Sweeping dirt out of corners is this part's job: it turns at 160 rpm under the front right of a robot vacuum. Measure heights from the floor and radii from its axis.

It is driven by a 4.2 mm square stub, from z 10 down to 6.8, with a hole for a 2.2 mm screw whose head is 4.2 mm across and 1.8 mm high. The robot's belly is at z 9.6, with a 15 mm hole round the stub. From 48 mm out, the roller's guard comes down to z 4.2.

The robot's rim lies 39 mm from the axis, and the brush should sweep at least 40 mm beyond it. Nylon tufts are supplied, 2.6 × 1.2 mm at the root and about 52 mm long.

It will hit chair legs, cables and sills, and stalls at 0.08 N·m. Owners replace it at home. 100,000 a year, plus spares.

Constant knocks call for arms that bend and come back, so the brush is moulded in TPU straight over the roots of its tufts, with no glue or clips.

Three arms, 4.4 mm wide and 2.9 mm thick, end at radius 42, short of the roller's guard. They slope down so that the tufts meet the floor at a shallow angle. Each holds 5 mm of tuft, and the tips reach radius 88, or 49 mm past the rim.

The hub is a dish whose underside rises from 3.4 mm to 6.6 mm at its edge, which lets it ride over cables and sills. The screw's head is sunk in its middle, 0.3 mm above the lowest face. A square socket 3.2 mm deep takes the torque, and the owner undoes only one screw.

The model, in FreeCAD:

```python
"""Side brush. Its hub is a dish that rides over edges, and the screw's head is sunk in it."""

import FreeCAD as App
import Part
from FreeCAD import Vector
from math import cos, pi, radians, tan

DRAFT = 0.6
BIG, SMALL = 2.9, 2.2  # thread-forming screws
CLEAR = {BIG: 3.2, SMALL: 2.5}
HEAD = {BIG: (5.5, 2.4), SMALL: (4.2, 1.8)}  # across, high
BRUSH_REACH = 88
BRUSH_ARM = 42
BRUSH_ANGLE = 222
BRUSH_ARMS = 3
BRUSH_STUB = 4.2
Z = Vector(0, 0, 1)


def outline(points):
    """A face through corners (x, y, z)."""
    corners = [Vector(*p) for p in points]
    return Part.Face(Part.makePolygon(corners + corners[:1]))


def block(w, z, r):
    """The wire of a square at height z, rounded by r and turned to the brush's angle."""
    a, c = w / 2, w / 2 - r
    m = c + r * cos(pi / 4)
    edges = []
    for k in range(4):
        turn = App.Rotation(Z, 90 * k - BRUSH_ANGLE)
        low_end, start, middle, end = [turn.multVec(Vector(x, y, z)) for x, y in [(a, -c), (a, c), (m, m), (c, a)]]
        edges.append(Part.LineSegment(low_end, start).toShape())
        edges.append(Part.Arc(start, middle, end).toShape())
    return Part.Wire(edges)


def polar(shape):
    """A copy of the shape for each arm."""
    return [shape.rotated(Vector(0, 0, 0), Z, k * 360 / BRUSH_ARMS) for k in range(BRUSH_ARMS)]


BRUSH_SHOULDER, BRUSH_END, BRUSH_SEAT, BRUSH_RIM = 10, 6.8, 5.5, 9  # heights of the stub that carries the brush, of its screw's seat and of the hub's rim


def arm_slope(r):
    """The height of the middle of a brush arm and of its tuft."""
    return 7.4 - (r - 12) * 0.125


def make_brush_tuft():
    """It bends at the floor and fans out."""
    root, knee = BRUSH_ARM - 5, 65
    side = [(root, arm_slope(root) - 0.6), (knee, arm_slope(knee) - 0.6), (BRUSH_REACH + 1, 0), (BRUSH_REACH + 1, 1.2), (knee, arm_slope(knee) + 0.6), (root, arm_slope(root) + 0.6)]
    plan = [(root, -1.3), (BRUSH_ARM + 2, -1.3), (knee, -3.2), (BRUSH_REACH - 0.5, -8.5), (BRUSH_REACH - 0.5, 8.5), (knee, 3.2), (BRUSH_ARM + 2, 1.3), (root, 1.3)]
    side = outline([(x, -10, z) for x, z in side]).extrude(Vector(0, 20, 0))
    plan = outline([(x, y, -1) for x, y in plan]).extrude(Vector(0, 0, 11))
    return side.common(plan)


low = BRUSH_SEAT - HEAD[SMALL][1] - 0.3
profile = [(0, BRUSH_SEAT), (2.4, BRUSH_SEAT), (2.5, low), (4.4, low), (13.4, 6.6), (13.2, BRUSH_RIM), (11.2, BRUSH_RIM), (11.1, 7.4), (4.5, low + 1.7), (4.3, BRUSH_SHOULDER), (0, BRUSH_SHOULDER)]
hub = outline([(r, 0, z) for r, z in profile]).revolve(Vector(0, 0, 0), Z, 360)
rim = [e for e in hub.Edges if isinstance(e.Curve, Part.Circle) and abs(e.Curve.Radius - 13.2) < 1e-4]
hub = hub.makeFillet(0.8, rim)
hub = hub.rotated(Vector(0, 0, 0), Z, 83)  # the seam lies at the back

side = [(12, arm_slope(12) - 1.45), (BRUSH_ARM, arm_slope(BRUSH_ARM) - 1.45), (BRUSH_ARM, arm_slope(BRUSH_ARM) + 1.45), (12, arm_slope(12) + 1.45)]
arm = outline([(x, -2.2, z) for x, z in side]).extrude(Vector(0, 4.4, 0))
brush = hub.multiFuse(polar(arm)).removeSplitter()
for tuft in polar(make_brush_tuft()):
    brush = brush.cut(tuft)

# the stub's pocket narrows by the draft toward its floor
narrowing = (BRUSH_SHOULDER - BRUSH_END) * tan(radians(DRAFT))
floor = block(BRUSH_STUB + 0.1 - 2 * narrowing, BRUSH_END, 0.3 - narrowing)
mouth = block(BRUSH_STUB + 0.1, BRUSH_SHOULDER, 0.3)
brush = brush.cut(Part.makeLoft([floor, mouth], True, True))
brush = brush.cut(Part.makeCylinder(CLEAR[SMALL] / 2, BRUSH_END))

result = brush.removeSplitter()
Part.show(result)
```
